Two places in a toy's gear train need a wheel and pinion in one piece. The same piece should serve both.

Gearing is module 0.5 with 20 degree teeth. Mating pinions are shifted out by 0.4 module, and wheels in by as much.

- First place: driven by 8 teeth at 9.5 mm between centres, it drives 30 teeth at 10 mm, at 2,130 rpm.
- Second place: driven by 10 teeth at 10 mm, it drives 32 teeth at 10.5 mm, at 710 rpm.
- It turns on a fixed 2 mm steel pin, between seats 4.0 mm apart.
- Measured from the front seat, the driving teeth cover at least the first 1.9 mm. The driven wheel lies from 2.05 to 3.65 mm.
- Worst torque is 10 mN m, when the toy is held.
- Greased, indoors; 400,000 a year.

The centre distances settle the teeth: 8 at 9.5 mm and 10 at 10 mm both call for a wheel of 30, and both outputs call for a pinion of 10. One mould therefore fills both places.

Acetal runs quietly on steel, and moulding forms both sets of teeth in line. The wheel is 1.6 mm thick and the pinion 2.1 mm long, so 3.7 mm lies between the seats with 0.3 mm of play. The pinion covers the driven wheel's whole width.

At 10 mN m the pinion's teeth carry 10 / 2.5 = 4 N, or about 4 / (1.6 x 0.5 x 0.3) = 17 MPa, which acetal bears easily. Ten plain teeth would be undercut; shifted out by 0.4 module they keep their roots, and 1 mm of plastic remains round the 2.1 mm bore. The wheel is shifted in to keep the centres.

The model, in CadQuery:

```python
"""Compound gear 30. The wheel stands on z = 0, with the pinion under it; +Z points to the front seat, which lies at z = 1.75 when the play is shared evenly."""

import math
import cadquery as cq

PIN_D = 2
MODULE, BACKLASH, SHIFT = 0.5, 0.06, 0.4
STAGES = [(8, 30), (10, 30), (10, 32), (10, 36)]  # teeth of the driving pinion and its wheel, for each stage of the train
WHEEL_FACE = (1.6, 1.6, 1.6, 2.5)
PINION_FACE = (2.6, 2.1, 2.1, 3.2)


def gear(teeth, shift=0.0):
    """Involute teeth of 20 degrees, one of them on +X. Pinions are shifted out and topped, their wheels shifted in."""
    pitch, pressure = MODULE * teeth / 2, math.radians(20)
    base, root = pitch * math.cos(pressure), pitch - MODULE * (1.25 - shift)
    tip = pitch + MODULE * (shift + (0.85 if shift > 0 else 1.05 if shift < 0 else 1))
    half = (MODULE * (math.pi / 2 + 2 * shift * math.tan(pressure)) - BACKLASH) / (2 * pitch) + math.tan(pressure) - pressure

    def point(radius, k, way):
        roll = math.acos(min(base / radius, 1))
        angle = 2 * math.pi * k / teeth + way * (half - math.tan(roll) + roll)
        return radius * math.cos(angle), radius * math.sin(angle)

    foot = max(base, root)
    middle = (foot + tip) / 2
    profile = cq.Workplane("XY").moveTo(*point(root, 0, -1))
    for k in range(teeth):
        if foot > root:
            profile = profile.lineTo(*point(foot, k, -1))
        profile = (
            profile.threePointArc(point(middle, k, -1), point(tip, k, -1))
            .lineTo(*point(tip, k, 1))
            .threePointArc(point(middle, k, 1), point(foot, k, 1))
        )
        if foot > root:
            profile = profile.lineTo(*point(root, k, 1))
        if k < teeth - 1:
            profile = profile.lineTo(*point(root, k + 1, -1))
    return profile.close()


stage = 0

wheel = gear(STAGES[stage][1], -SHIFT).extrude(WHEEL_FACE[stage])
pinion = gear(STAGES[stage + 1][0], SHIFT).extrude(-PINION_FACE[stage + 1])

result = (
    wheel.union(pinion)
    .faces(">Z")
    .workplane(origin=(0, 0, 0))
    .hole(PIN_D + 0.1)
)
```
